On a rope-hung cleaning robot, a 3 mm galvanised wire rope runs between two of these rollers on its way to the winch drum. They push it sideways so that it winds in even layers.

What the roller must do:
- Turn on a fixed axle, 10 mm in diameter and 114 mm long between two plates. The two axles are 21.6 mm apart, and the rope needs about 0.6 mm of play between the rollers.
- Hold a plastic bush at each end: shank 14.59 mm across and 9 mm long, flange 17 mm across and 1.5 mm thick. Leave 0.5 mm between each flange and its plate.
- Take 46 N from the rope at any point, and its rubbing, in rain and wash water.

Needed: 60 a year.

Wear decides here, not strength. A wire rope would soon groove aluminium or plastic, so the roller is 420 stainless tube, hardened and passivated.

The axle distance less the rope and its play gives the diameter: 21.6 − 3.6 = 18. The length is 114 − 2 × (1.5 + 0.5) = 110.

The bore of 14 stays 2 clear of the axle, so only the bushes touch it. At each end a seat of 14.5 is bored 10 deep. The bush is pressed in with 0.09 of interference, and the extra millimetre of depth lets its flange come to rest on the roller's end. The wall is 2 thick, and 46 N at mid-length bend it with only 46 × 110 / 4 / 363 = 3.5 MPa.

The outer corners are chamfered by 0.4.

The model, in CadQuery:

```python
"""Wind roller. A hardened steel tube with a seat for a bush at each end."""

import cadquery as cq

WIND_ROLLER_D = 18
WIND_BORE = 14
WIND_X = (398, 512)
WIND_BUSH_SEAT, WIND_BUSH_FLANGE, WIND_PLAY = (14.5, 10), (17, 1.5), 0.5

WIND_ROLLER_L = WIND_X[1] - WIND_X[0] - 2 * (WIND_BUSH_FLANGE[1] + WIND_PLAY)

sleeve = (
    cq.Workplane("XY")
    .circle(WIND_ROLLER_D / 2)
    .circle(WIND_BORE / 2)
    .extrude(WIND_ROLLER_L)
    .faces(">Z")
    .workplane()
    .circle(WIND_BUSH_SEAT[0] / 2)
    .cutBlind(-WIND_BUSH_SEAT[1])
    .faces("<Z")
    .workplane()
    .circle(WIND_BUSH_SEAT[0] / 2)
    .cutBlind(-WIND_BUSH_SEAT[1])
    .faces("<Z or >Z")
    .edges("%CIRCLE")
    .chamfer(0.4)
)

result = sleeve
```
